Each free-running roller of a mecanum wheel turns on one of these axles. The roller sits between two ABS lugs whose facing sides are 47.6 mm apart. One lug has a pocket of 2.05 mm, 3 mm deep, with a 1.5 mm hole behind it for a punch. The other is 4.5 mm thick, with a 2.05 mm hole right through, and the axle is pushed in from there. Two greased acetal bushes with 2.2 mm bores run on it, each from 0.3 to 5.8 mm off its lug. One bush may load it with 38 N. The axle must stay put in use, come out under a punch, and not stand out of the lug. Floors are indoor and dry, but the axle should not rust under the bushes. The wheels use 22,000 a year.

Rust would spoil the bushes, so the pin is stainless steel 304 wire of 2 mm, which slips through the 2.05 mm holes. At 22,000 a year it is cut and formed on a header, and the knurl is rolled; no metal needs turning away.

With the roller shifted by its 0.3 mm of play, the load acts 3.35 mm from the lug, so bending is 38 × 3.35 = 127 N mm. On a 2 mm round, 0.785 mm³, that is about 160 MPa, which this wire carries easily.

The holes and the gap add up to 3 + 47.6 + 4.5 = 55.1 mm. A 55 mm pin therefore ends just below the outer face.

The last 4 mm is knurled to 2.15 mm, which grips the through hole without a clip or glue. A short cone leads the knurl in, and the other end is pointed by 0.3 mm so that it finds both bushes and the pocket.

CAD program (FreeCAD, mm):

```python
"""Roller pin. The shank slips through lugs and bushes. The upper end is drawn over the crests of its straight knurl, which plough their grooves in the lug with the through hole."""

import FreeCAD as App
import Part
from FreeCAD import Vector

LEAD_IN = 0.3
ROLLER_PIN_D = 2
ROLLER_PIN_L = 55
ROLLER_KNURL_D = 2.15
ROLLER_KNURL_L = 4


def half_section(*points):
    """A profile of (radius, z) points, to revolve about z."""
    corners = [Vector(r, 0, z) for r, z in points]
    return Part.Face(Part.makePolygon(corners + corners[:1]))


ROLLER_PIN_PROFILE = [(0, 0), (ROLLER_PIN_D / 2 - LEAD_IN, 0), (ROLLER_PIN_D / 2, LEAD_IN), (ROLLER_PIN_D / 2, ROLLER_PIN_L - ROLLER_KNURL_L - LEAD_IN),
                      (ROLLER_KNURL_D / 2, ROLLER_PIN_L - ROLLER_KNURL_L), (ROLLER_KNURL_D / 2, ROLLER_PIN_L), (0, ROLLER_PIN_L)]

pin = half_section(*ROLLER_PIN_PROFILE).revolve(Vector(0, 0, 0), Vector(0, 0, 1), 360)

result = pin
Part.show(result)
```
